A 1.15 kg battery pack, 85 mm long, 150 mm wide and 55 mm high, is pushed up into its bay from below and must not rattle as the mower crosses rough lawn. A hatch holds it from beneath, and 2 mm remain between its top and the bay's roof. Measured from the middle of the pack's top, a slot for leads opens the roof from the front edge to 30 mm ahead of the middle, 10 mm to each side. Whatever fills the gap must come out with the pack. The yearly number is 20,000.

A soft filler does this job, as it also evens out the tolerances of pack and bay. I choose self-adhesive foam, 3 mm thick, which the roof squeezes to 2 mm. It sticks to the pack and so comes out with it.

The pad is 50 x 120 mm with 6 mm corners. If the mower lies on its back, the pack's 11 N rest on 6,000 mm², which is only 2 kPa, so the foam hardly gives.

It is placed 6 mm behind the pack's middle. Its front edge then lies 19 mm ahead of the middle, 11 mm clear of the slot, and cannot catch the leads. A plain rectangle needs only a simple steel-rule die.

CAD program (build123d, mm):

```python
"""Pack pad. The middle of the pack's top lies at x = 74, y = 0, z = 0; the pack's front edge is toward -x, and the roof toward +z."""

import math
from build123d import *

CUT = Mode.SUBTRACT
DRAFT = 1.0
PACK_X = 74
PAD_T = 3


def lean(height, angle=DRAFT):
    return abs(height) * math.tan(math.radians(angle))


def peg(x, y, z0, z1, d, draft=DRAFT):
    """A round boss or hole, d across at z0, that narrows toward z1 (or widens, with a negative draft)."""
    at = Plane((x, y, z0), x_dir=(1, 0, 0), z_dir=(0, 0, z1 - z0))
    return Solid.make_cone(d / 2, d / 2 - lean(z1 - z0, draft), abs(z1 - z0), at) if draft else Solid.make_cylinder(d / 2, abs(z1 - z0), at)


def outline(corners, out=0.0, at=Plane.XY):
    """A face from corners (x, y) or (x, y, radius), grown by out on all sides."""
    points, edges, ends = [Vector(*c[:2]) for c in corners], [], []
    turn = math.copysign(1, sum(a.cross(b).Z for a, b in zip(points, points[1:] + points[:1])))
    for k, p in enumerate(points):
        a, b = (p - points[k - 1]).normalized(), (points[(k + 1) % len(points)] - p).normalized()
        mitre = Vector(a.Y + b.Y, -a.X - b.X) * (turn / (1 + a.dot(b)))
        convex = math.copysign(1, a.cross(b).Z * turn)
        r = max(corners[k][2] + out * convex, 0.3) if corners[k][2:] and corners[k][2] else 0
        p, back = p + mitre * out, r * math.tan(math.acos(max(-1, min(1, a.dot(b)))) / 2)
        ends.append((p - a * back, p - (mitre - mitre.normalized()) * r * convex, p + b * back, r))
    for (start, middle, end, r), following in zip(ends, ends[1:] + ends[:1]):
        edges += ([Edge.make_three_point_arc(start, middle, end)] if r else []) + [Edge.make_line(end, following[0])]
    return at * Face(Wire(edges))


def oblong(x, y, length, width, r=0):
    return [(x + a * length / 2, y + b * width / 2, r) for a, b in ((-1, -1), (1, -1), (1, 1), (-1, 1))]


def pack_pad_plan():
    return oblong(PACK_X + 6, 0, 50, 120, 6)


edge = pack_pad_plan()
windows = []
holes = ()
thickness = PAD_T

with BuildPart() as gasket:
    extrude(outline(edge), thickness, dir=(0, 0, 1))
    for window in windows:
        extrude(outline(window), thickness, dir=(0, 0, 1), mode=CUT)
    for x, y, d in holes:
        add(peg(x, y, 0, thickness, d, 0), mode=CUT)

result = gasket.part
```
